At the top of a mill-drill's hollow spindle, an M12 drawbar with a 17 mm hexagon head pulls the tool's arbor up into its taper, and this piece seats and centres the bar there. The spindle ends in a flat face, 25 mm across, with a 17 mm bore; the bar's plain shank is 12 mm, and its head has to bear 5 mm above that face. Tightening by hand, taken as 20 N·m, pulls with about 20/(0.2 × 0.012) = 8.3 kN, and the whole turns at 2,500 rpm; the bar is taken out at changes of tool, and 3,000 pieces are needed a year.

The bar's head measures 17 mm over its flats, exactly the bore of the spindle. Set straight on the spindle it would bear on its six corners alone. The bush gives it a full seat.

Its collar is 25 mm across, like the spindle's end face, and 5 mm thick. Under the head the pressure is 8,300 N on 133 mm², or 62 MPa; on the spindle it is 8,300 on 264 mm², or 31 MPa. C45 takes that without denting, so no hardening is needed.

Below the collar a pilot, 16.8 mm in diameter and 8 mm long, drops into the bore with 0.2 mm of play. Its end is chamfered 0.8 mm to find the hole. The bar passes through a 12.2 mm bore. These two small clearances keep the bar near the axis, which matters at 2,500 rpm, and still let both parts lift out by hand. It is turned, tumbled and blackened.

The model, in build123d:

```python
"""Drawbar bush. Centres the drawbar in the spindle's top, and takes its head."""

from build123d import *

CUT = Mode.SUBTRACT
SPINDLE_BORE = 17
BUSH_D = 25
BUSH_T = 5
BUSH_BORE = 12.2
BUSH_PILOT_L = 8


def out(distance):
    return Pos(0, 0, distance)


def shifted(places, distance):
    return [place * out(distance) for place in places]


def outline(points, plane=Plane.XY):
    """A polygon; a third number at a corner is its radius."""
    with BuildSketch(plane) as sketch:
        with BuildLine():
            Polyline([p[:2] for p in points], close=True)
        make_face()
        for u, v, *radius in points:
            if radius and radius[0]:
                fillet(sketch.vertices().sort_by_distance((u, v, 0))[0], radius[0])
    return sketch.sketch


def turn(points, mode=Mode.ADD):
    """Revolves an outline of (radius, z)."""
    revolve(outline(points, Plane.XZ), Axis.Z, mode=mode)


def rod(d, z0, z1, places=(Pos(),), mode=Mode.ADD):
    with Locations(*shifted(places, (z0 + z1) / 2)):
        Cylinder(d / 2, abs(z1 - z0), mode=mode)


def bore(d, z0, z1, places=(Pos(),)):
    rod(d, z0, z1, places, CUT)


pilot, collar = SPINDLE_BORE / 2 - 0.1, BUSH_D / 2
with BuildPart() as bush:
    turn([(0, -BUSH_PILOT_L), (pilot - 0.8, -BUSH_PILOT_L), (pilot, 0.8 - BUSH_PILOT_L), (pilot, 0), (collar, 0), (collar, BUSH_T), (0, BUSH_T)])
    bore(BUSH_BORE, -BUSH_PILOT_L, BUSH_T)

result = bush.part
```
